Needed: 200 shafts a year for the driven roller of a carton conveyor. Positions count from the conveyor's middle, negative toward the motor. The roller, 404 mm long with a bore of 11.97 mm, is pressed onto the shaft at the middle. Two bought flange bearings with a 12 mm bore carry it, at −251 to −266 and at 246 to 261 mm, and grip it with set screws of their own. A toothed pulley with a 12 mm bore sits from −267 to −295 mm; its belt runs at −277, and its M5 set screw presses at −291. A guard closes the space at −300. The belt brings up to 9 N m and pulls sideways with about 600 N.

All the bores are nominally 12 mm, so the shaft can be one plain diameter. Hardened and ground bar is sold at that size: it is cut to length, and the bearings slide on without any turning.

The worst section is at the near bearing. The belt runs about 19 mm outside that bearing's middle, so 600 N bends the shaft with 11 N m, or 67 MPa. The 9 N m of torque adds 27 MPa of shear. Together that is about 81 MPa, low for this steel.

The shaft runs from −295 to 262 mm, 557 mm in all. It ends flush with the pulley's hub, 5 mm short of the guard, and 1 mm past the far bearing.

Apart from its chamfered ends, the shaft has one feature: a flat at the pulley's end, 0.5 mm deep and reaching 12 mm in. The set screw lands on it, so the pulley can't slip round, and any mark the screw leaves lies below the round surface, where it won't jam the pulley when it is drawn off. The flat is ground, because the skin is too hard to mill easily.

Both ends have a chamfer of 1 mm at 45°, ground like the flat. The roller's bore is 0.03 mm tighter than the shaft, so a hard, sharp end would scrape it as the roller is pressed on, and loosen the fit. A chamfer of 0.5 mm would only just reach down to the flat; 1 mm takes the edge off the flat's end too, and still stays clear of the set screw and the far bearing. The roller is pressed on from the far end, because the step at the flat's inner end would scrape its bore as well.

CAD program (CadQuery, mm):

```python
"""Drive shaft."""

import math
import cadquery as cq

AXLE_D = 12
SHAFT_FLAT = (0.5, 12)
SHAFT_LEAD_IN = 1  # ground chamfer of both ends, deeper than the flat
SIDE_RAIL_Y = 205
SIDE_RAIL = (40, 80)
SIDE_RAIL_OUT = SIDE_RAIL_Y + SIDE_RAIL[0]
PULLEY_W = 20.5
PULLEY_HUB = (30, 7.5)
PULLEY_Y = 267

DRIVE_SHAFT_Y = (-PULLEY_Y - PULLEY_W - PULLEY_HUB[1], SIDE_RAIL_OUT + 17)


def flatted_shaft(start, end):
    """From z = start to z = end, where a flat takes the pulley's set screw."""
    depth, length = SHAFT_FLAT
    flat = (
        cq.Workplane("XY", origin=(AXLE_D - depth, 0, end))
        .rect(AXLE_D, 2 * AXLE_D)
        .extrude(math.copysign(length, start - end))
    )
    return (
        cq.Workplane("XY", origin=(0, 0, min(start, end)))
        .circle(AXLE_D / 2)
        .extrude(abs(end - start))
        .faces("|Z")
        .edges()
        .chamfer(SHAFT_LEAD_IN)
        .cut(flat)
    )


result = flatted_shaft(*DRIVE_SHAFT_Y[::-1])
```
